Body for a robot's base and shoulder joints, holding gear, motor and electronics and carrying the next link on its side. The datum is where the barrel axis (z) meets the link's axis (x).

- Gear stack: 80.99 mm across, z −54.5 to −21.5, held by nine M4 screws on a 72 mm circle, 40° apart from 0° (the link's side), and a 3 mm dowel at 100° on it. The flexspline and wave generator turn inside it, up to 43.7 mm across, and also end at z −21.5.
- Shaft seal 23 × 3 mm from z −21; rotor bearing 26 × 5 mm from z −17.5.
- Output end: a PTFE wear ring, 78.1 to 86.6 mm across, rubs on the barrel's face at z −55.
- Stator 59.96 mm across, z −9.5 to 2.5, windings to −14.5 and 7.5. Its three leads leave outward at 20°, z 5.5.
- Motor plate: 59.99 mm pilot, seat at z 10.5, three M3 studs at 35.5 mm radius (60°, 180°, 300°).
- Next link: 77.92 mm spigot, its sleeve's shoulder at x 55.15, eight M4 radial screws at x 59.4, 45° apart, with the two beside the lid's direction at 17.5° from it instead of 22.5°.
- A lid closes the top. Boards and wires must be reachable from there.
- Torque: 54 N m at peak, 100 N m when pushed by hand.
- 6,000 a year.

At 6,000 a year, with ribs, bosses and a side port in one piece, this is a die casting in A380. Three cores shape the inside: one from the gear's end, one from the lid's end and one through the port. They draft 1.2 to 1.5°, so the upper barrel wall grows from 2.2 mm at the rim to about 3.5 mm at the deck.

The 4.5 mm deck separates gear and motor. Bosses on it give the gear screws 8.5 mm of thread, about two diameters. At 4 kN each they carry 9 × 4,000 × 0.15 × 0.036 = 194 N m by friction, against 100.

Only seats, faces and holes are machined, among them the 81 mm gear bore, the bearing, seal and stator seats, and the sleeve. The front bearing's seat is 0.01 mm under size, because it locates the rotor. The rim slopes 20°: it passes over the 86.6 mm port on one side and drops low on the other, where hands reach the board. Powder coat covers the outside.

The model, in build123d:

```python
"""Large housing."""

from dataclasses import dataclass
from functools import cache
from math import cos, hypot, radians, sin, tan
from build123d import *

SHOULDER_OFFSET = 120
LEAD_IN = 0.5
EDGE = 0.3
BEARING_PRESS = 0.01
DOWEL_PRESS = 0.02
CAST_STOCK, CORE_DRAFT, CAST_RADIUS, RIB_RADIUS = 0.5, 1.5, 1, 0.55
PITCH = {2: 0.4, 3: 0.5, 4: 0.7, 5: 0.8, 6: 1, 8: 1.25}
FLAT_HEAD = {3: 5.5, 4: 7.5, 5: 9.2}  # DIN 965
BALL_BEARING = {6801: (12, 14.9, 21, 5), 6802: (15, 17.9, 24, 5), 6803: (17, 19.9, 26, 5), 6804: (20, 23.8, 32, 7)}
SEAM_GAP, WEAR_RING, SLEEVE_STEP, SEAT_EXTRA = 1.35, 1, 1, 0.5
SEAM_KEY = 5  # two screws of a seam stand this many degrees off the pattern, so that it fits one way only
BAND_PRESS = 0.3
RIM_WALL, MOTOR_WALL, DECK, RIB = 2.2, 2.2, 4.5, 5.2
HUB_HEIGHT = 9
RELIEF = 0.5
SHAFT_END = 2.6
GEAR_PIN = 3
POST_ANGLES = (60, 180, 300)
LEAD_ANGLE = 20
LEAD_SLOT = 7
BOSS_PROUD = 2
PLATE_THICK = 3
PLATE_LIP = 0.8
BEARING_FLOAT = 0.2
POST_THREAD = 6.5
CLIP_Z = 5
MOTOR_RING_Z = 6.2
COVER_Z = 17.6
RING = 2.5
COVER = 2
LONG_POST = 12


@dataclass(frozen=True)
class Size:
    """One size of joint. Its origin is where the side port's axis (+X) meets its own; the lid is at +Z, the output at -Z."""

    name: str
    d: float  # barrel
    end: float  # z of the barrel's output end
    blend: float  # between barrel and port
    rim: tuple  # z on the axis and slope of the lid's seat
    crown: tuple  # z on the axis, slope, edge radius and draft of the lid
    band: float  # width of a seam's sleeve and flat ring
    spigot: float
    seam: tuple  # thread, length and count of the seam's radial screws
    main: tuple  # bore, raceway and width of the crossed roller bearing; the centre tube's collar passes the bore
    gear: tuple  # pitch diameter, tooth width and cup length of the strain wave set
    gear_screws: tuple  # thread, length, count, circle
    gear_pin: float  # angle of the dowel on that circle
    gear_pin_length: float
    hub_screws: tuple  # thread, length, count, circle
    hub_pin: float  # two dowels on that circle
    tube: tuple  # centre tube, outside and inside
    bearings: tuple  # front and rear of the rotor shaft
    motor: tuple  # stator outside and bore, rotor bore
    winding: tuple  # z from and to, overhang beyond the laminations
    plate: float  # z of the motor plate's top
    post_r: float
    flat: float  # plate and board end here, so that wires can rise from the port
    catch_r: float
    spokes: int  # of the brake star
    clutch: tuple  # strip of the wave spring, and its force as fitted
    clutch_rim: float  # width of the friction faces
    encoder: tuple  # diameter of the rings, radius of their readers, and the readers' type
    lid_post: float
    plugs: tuple  # JST series for the supply at the port, the supply at the hollow shaft, and the motor

    r = property(lambda s: s.d / 2)
    port_d = property(lambda s: s.d - 0.4)
    sleeve = property(lambda s: s.d - 2 * SLEEVE_STEP)
    reach = property(lambda s: -s.end + SEAM_GAP + s.band)  # to the shoulder of the sleeve that takes the joint's output
    ring_width = property(lambda s: s.band + SEAM_GAP - WEAR_RING + BAND_PRESS)
    gear_d = property(lambda s: s.d - 6)
    main_z = property(lambda s: s.end + 0.5)
    main_top = property(lambda s: s.main_z + s.main[2])
    deck = property(lambda s: s.main_top + s.gear[2])
    spline_z = property(lambda s: s.deck - s.gear[1])
    boss_d = property(lambda s: s.hub_screws[3] + s.hub_screws[0] + 3)
    gear_thread = property(lambda s: 2 * s.gear_screws[0] + 0.5)  # through the deck and a boss on it
    gear_head_z = property(lambda s: s.deck + s.gear_thread - s.gear_screws[1])
    gear_pin_z = property(lambda s: s.deck + DECK - s.gear_pin_length)
    hub_head_z = property(lambda s: s.main_top + BOSS_PROUD - s.hub_screws[1])
    hub_pin_length = property(lambda s: s.hub_screws[1] - BOSS_PROUD)  # the screws reach the flexspline first
    front = property(lambda s: BALL_BEARING[s.bearings[0]])
    rear = property(lambda s: BALL_BEARING[s.bearings[1]])
    shaft = property(lambda s: s.front[0])
    cam_seat = property(lambda s: s.shaft - 1)
    ring_seat = property(lambda s: s.shaft - 1.5)
    seal_d = property(lambda s: s.shaft + 6)
    front_z = property(lambda s: s.deck + HUB_HEIGHT - s.front[3])
    rear_z = property(lambda s: s.plate - PLATE_LIP - BEARING_FLOAT - s.rear[3])
    clip_z = property(lambda s: s.plate + CLIP_Z)
    tube_track = property(lambda s: s.tube[0] + 2)
    tube_seal_d = property(lambda s: s.tube_track + 10)
    tube_seal_z = property(lambda s: s.spline_z - SHAFT_END - 0.2)  # its side toward the shaft's end
    encoder_d = property(lambda s: s.encoder[0])
    tie_r = property(lambda s: s.encoder_d / 2 - 3.5)
    shaft_top = property(lambda s: s.plate + MOTOR_RING_Z + RING)
    stack = property(lambda s: (s.winding[0] + s.winding[2], s.winding[1] - s.winding[2]))
    tube_top = property(lambda s: s.plate - PLATE_THICK)  # of the housing's motor tube
    board_r = property(lambda s: s.post_r + 4)
    cover_hole = property(lambda s: s.tube[0] + 0.5)
    cover_top = property(lambda s: s.plate + COVER_Z + COVER)
    lid_seat = property(lambda s: s.cover_top + s.lid_post)
    rim_high = property(lambda s: s.rim[0] + s.r * tan(radians(s.rim[1])))
    rim_low = property(lambda s: 2 * s.rim[0] - s.rim_high)


LARGE = Size("Large", d=87, end=-55, blend=7, rim=(29.5, 20), crown=(54.5, 4.5, 7.5, 1.5), band=8.5, spigot=78, seam=(4, 10, 8),
             main=(15, 50, 11), gear=(43.2, 6.5, 22), gear_screws=(4, 35, 9, 72), gear_pin=100, gear_pin_length=30, hub_screws=(5, 20, 6, 23), hub_pin=4,
             tube=(12, 10), bearings=(6803, 6804), motor=(60, 38, 26), winding=(-14.5, 7.5, 5), plate=13.5, post_r=35.5, flat=31.5,
             catch_r=23, spokes=4, clutch=(0.26, 310), clutch_rim=4, encoder=(34.5, 13.5, "iC-MU150"), lid_post=LONG_POST, plugs=("VH", "VH", "VH"))
LARGE_PORT = SHOULDER_OFFSET - LARGE.reach


def polar(r, angle, z=0):
    return (r * cos(radians(angle)), r * sin(radians(angle)), z)


def spaced(count, first=0):
    return [first + 360 * k / count for k in range(count)]


def seam_angles(s):
    first, *others, last = spaced(s.seam[2], 180 / s.seam[2])
    return [first - SEAM_KEY, *others, last + SEAM_KEY]


def gear_angles(s):
    """Between the housing's ribs."""
    return spaced(s.gear_screws[2], 30 if s.gear_screws[2] == 6 else 0)


def corners(profile):
    """A turned outline of (diameter, z) or (diameter, z, chamfer) as (radius, z) points."""
    plain, points = [(p[0] / 2, p[1]) for p in profile], []
    for k, (r, z) in enumerate(plain):
        if len(profile[k]) == 2:
            points.append((r, z))
            continue
        for r2, z2 in (plain[k - 1], plain[(k + 1) % len(plain)]):
            share = profile[k][2] / hypot(r2 - r, z2 - z)
            points.append((r + (r2 - r) * share, z + (z2 - z) * share))
    return points


def section(profile, rounds=(), radius=CAST_RADIUS):
    """The half section to revolve about Z; rounds lists the corners that get a radius."""
    points = corners(profile)
    with BuildSketch(Plane.XZ) as half:
        with BuildLine():
            Polyline(*points, close=True)
        make_face()
        if rounds:
            fillet([half.vertices().sort_by_distance((profile[k][0] / 2, profile[k][1], 0))[0] for k in rounds], radius)
    return half.sketch


def rod(d, low, high, mode=Mode.ADD):
    with Locations((0, 0, (low + high) / 2)):
        Cylinder(d / 2, high - low, mode=mode)


def holes(d, r, angles, low, high):
    with Locations(*[polar(r, a) for a in angles]):
        rod(d, low, high, Mode.SUBTRACT)


def drill_depth(thread, depth):
    return depth + 1.7 * PITCH[thread]


def blind_hole(d, depth, tapped=False):
    """A drilled hole from z = 0 down, with its point; a tapped one is drilled deeper than its thread."""
    core, full = (d - PITCH[d], drill_depth(d, depth)) if tapped else (d - 0.2, depth + 0.6)
    with BuildPart() as hole:
        revolve(section([(0, 1), (d, 1), (d, -depth), (core, -depth), (core, -full), (0, -full - 0.3 * core)]), Axis.Z)
    return hole.part


def radial(r, angle, z):
    """A place on a cylinder about Z, with its own z pointing outward."""
    return Rot(0, 0, angle) * Pos(r, 0, z) * Rot(0, 90, 0)


def port_seam(port):
    return Plane((port, 0, 0), (0, 0, 1), (1, 0, 0)).location


def sleeve_profile(s, z):
    """From the shoulder over the sleeve's end to the spigot's stop."""
    return [(s.sleeve, z), (s.sleeve, z + s.band), (s.spigot, z + s.band, LEAD_IN), (s.spigot, z - SEAT_EXTRA)]


def seam_places(s, r):
    return [radial(r, a, s.band / 2) for a in seam_angles(s)]


def sink_for(thread):
    return FLAT_HEAD[thread] + 0.3


def cut_sleeve(s, seam):
    """Machines a cast end to a sleeve."""
    waste = [(s.d + 4, 0), *sleeve_profile(s, 0), (0, -SEAT_EXTRA), (0, s.band + 3), (s.d + 4, s.band + 3)]
    revolve(seam * section(waste), Axis.Z.located(seam), mode=Mode.SUBTRACT)


def countersunk_hole(d, sink, depth):
    with BuildPart() as hole:
        revolve(section([(0, 0.1), (sink + 0.2, 0.1), (d, (d - sink) / 2), (d, -depth), (0, -depth)]), Axis.Z)
    return hole.part


def drill_sleeve(s, seam):
    hole = countersunk_hole(s.seam[0] + 0.2, sink_for(s.seam[0]), 5)
    with Locations(*[seam * place for place in seam_places(s, s.sleeve / 2)]):
        add(hole, mode=Mode.SUBTRACT)


def sink_holes(places, d, depth, tapped=True):
    hole = blind_hole(d, depth, tapped)
    with Locations(*places):
        add(hole, mode=Mode.SUBTRACT)


def rim_plane(s, lift=0):
    return Plane(Pos(0, 0, s.rim[0]) * Rot(0, -s.rim[1], 0)).offset(lift)


def taper(length, angle=CORE_DRAFT):
    """What draft takes off a diameter."""
    return 2 * length * tan(radians(angle))


def barrel_bore(s, z):
    return s.d - 2 * RIM_WALL - taper(s.rim_high - z, 1.2)


def radial_wedge(width, z_wide, z_narrow, angle, r, rounded=False):
    """The drafted cross section of a rib, boss or slot, at radius r."""
    narrow = width - taper(abs(z_wide - z_narrow), 1.2)
    with BuildSketch(Plane.YZ.offset(r)) as wedge:
        with BuildLine():
            Polyline((-width / 2, z_wide), (width / 2, z_wide), (narrow / 2, z_narrow), (-narrow / 2, z_narrow), close=True)
        make_face()
        if rounded:
            fillet(wedge.vertices().group_by(Axis.Y)[-1], CAST_RADIUS)
    return Rot(0, 0, angle) * wedge.sketch


@cache
def gear_core(s):
    mouth, floor, pin = s.gear_d - 0.6, s.deck - CAST_STOCK, s.seal_d - 2 * CAST_STOCK
    with BuildPart() as core:
        revolve(section([(0, s.end - 2), (mouth, s.end - 2), (mouth - taper(floor - s.end, 1.2), floor), (pin, floor),
                         (pin - 0.4, s.front_z + CAST_STOCK), (0, s.front_z + CAST_STOCK)], rounds=(2,)), Axis.Z)
    return core.part


@cache
def motor_core(s):
    """The room under the lid, round the motor tube and inside it."""
    floor, top, hub = s.deck + DECK, s.tube_top + CAST_STOCK, s.deck + HUB_HEIGHT
    seat, bore, tube = s.front[2] - 2 * CAST_STOCK, s.motor[0] - 0.6, s.motor[0] + 2 * MOTOR_WALL
    lean, high = taper(top - floor, 1.2), s.rim_high + 3
    with BuildPart() as core:
        revolve(section([(0, s.front_z + CAST_STOCK), (seat - 0.4, s.front_z + CAST_STOCK), (seat, hub), (seat + 5.4, hub),
                         (seat + 5.8, floor), (bore - lean, floor), (bore, top), (tube, top), (tube + lean, floor),
                         (barrel_bore(s, floor), floor), (barrel_bore(s, high), high), (0, high)], rounds=(4, 5, 8, 9)), Axis.Z)
        for angle in POST_ANGLES:  # ribs that carry the standoffs
            rib = radial_wedge(RIB + lean, floor - 1, top, angle, s.motor[0] / 2 + 0.5)
            extrude(rib, 14, dir=polar(1, angle), mode=Mode.SUBTRACT)
        for angle in gear_angles(s):  # bosses of the gear screws, from the motor tube to the barrel
            boss = radial_wedge(2 * s.gear_screws[0] + 0.2, floor - 1, s.deck + s.gear_thread, angle, s.motor[0] / 2 + 0.5, rounded=True)
            extrude(boss, 14, dir=polar(1, angle), mode=Mode.SUBTRACT)
        flanks = [face for face in core.faces().filter_by(GeomType.PLANE) if abs(face.normal_at().Z) < 0.1]
        fillet([edge for face in flanks for edge in face.edges().sort_by(Axis.Z)[:-1] if edge.center().Z < s.tube_top], RIB_RADIUS)
        slot = radial_wedge(LEAD_SLOT, top + 1, s.stack[1] - 1, LEAD_ANGLE, s.motor[0] / 2 - 2)
        extrude(slot, 5.5, dir=polar(1, LEAD_ANGLE))  # for the motor's leads
    return core.part


@cache
def port_core(s, port):
    """The side port, with a window into the barrel above the deck."""
    depth, mouth, neck = port - (s.r - RIM_WALL) * cos(radians(50)), s.spigot - 2 * CAST_STOCK, s.spigot - 2.5
    with BuildPart() as gear_wall:
        rod(s.d, -s.d, s.deck + 15)
        split(bisect_by=Plane(Pos(s.r, 0, s.deck + s.gear_thread + CAST_RADIUS) * Rot(0, 3, 0)), keep=Keep.BOTTOM)
    with BuildPart() as core:
        outline = [(0, s.band + 2), (mouth, s.band + 2), (mouth - 0.4, 0), (neck, 0), (neck - taper(depth), -depth), (0, -depth)]
        revolve(port_seam(port) * section(outline), Axis.X)
        add(gear_wall.part, mode=Mode.SUBTRACT)
        barrel = section([(0, -s.r), (barrel_bore(s, -s.r), -s.r), (barrel_bore(s, s.r), s.r), (0, s.r)])
        revolve(barrel, Axis.Z, mode=Mode.SUBTRACT)
    return core.part


@cache
def housing_skin(s, port):
    with BuildPart() as skin:
        with BuildSketch(Plane.XY.offset(s.end - CAST_STOCK).rotated((0, 0, 180))):
            Circle(s.r)
        extrude(amount=2 * s.d)
        with BuildSketch(Plane((0, 0, 0), (0, 0, -1), (1, 0, 0))):
            Circle(s.port_d / 2)
        extrude(amount=port + s.band + CAST_STOCK)
        fillet(skin.edges().filter_by(GeomType.BSPLINE), s.blend)
        split(bisect_by=rim_plane(s), keep=Keep.BOTTOM)
        if s.tube_top > s.rim_low:  # only where motor tube and ribs rise past the rim's deep side; in this size they end below it
            d, low, top = 2 * s.post_r + RIB, s.rim_low - 1, s.tube_top + CAST_STOCK
            revolve(section([(0, low), (d + taper(top - low), low), (d, top), (0, top)]), Axis.Z)
    return skin.part


s = LARGE
port = LARGE_PORT

with BuildPart() as housing:
    add(housing_skin(s, port))
    for core in (gear_core(s), motor_core(s), port_core(s, port)):
        add(core, mode=Mode.SUBTRACT)
    # Output end: face, gear bore, the relief over the wave generator and the seal's seat
    revolve(section([(0, s.end - 2), (s.d + 2, s.end - 2), (s.d + 2, s.end), (s.gear_d, s.end, LEAD_IN), (s.gear_d, s.deck),
                     (s.gear[0] + 2, s.deck), (s.gear[0] + 2, s.deck + RELIEF), (s.seal_d, s.deck + RELIEF, EDGE),
                     (s.seal_d, s.front_z + 1), (0, s.front_z + 1)]), Axis.Z, mode=Mode.SUBTRACT)
    # Lid end: seats of the front bearing, stator and motor plate
    hub, faced = s.deck + HUB_HEIGHT, 2 * s.board_r + 0.6
    revolve(section([(0, s.front_z), (s.front[2] - BEARING_PRESS, s.front_z), (s.front[2] - BEARING_PRESS, hub - EDGE),
                     (s.front[2] + 4 * EDGE, hub + EDGE), (s.front[2] + 4 * EDGE, s.stack[0]), (s.motor[0], s.stack[0]),
                     (s.motor[0], s.tube_top, EDGE), (faced, s.tube_top), (faced, s.plate), (0, s.plate)]), Axis.Z, mode=Mode.SUBTRACT)
    holes(s.gear_screws[0], s.gear_screws[3] / 2, gear_angles(s), s.deck, s.deck + s.gear_thread + 1.5)
    holes(GEAR_PIN - DOWEL_PRESS, s.gear_screws[3] / 2, [s.gear_pin], s.deck, s.deck + DECK + 1.5)
    sink_holes([polar(s.post_r, a, s.tube_top) for a in POST_ANGLES], 3, POST_THREAD)
    cut_sleeve(s, port_seam(port))
    drill_sleeve(s, port_seam(port))

result = housing.part
```
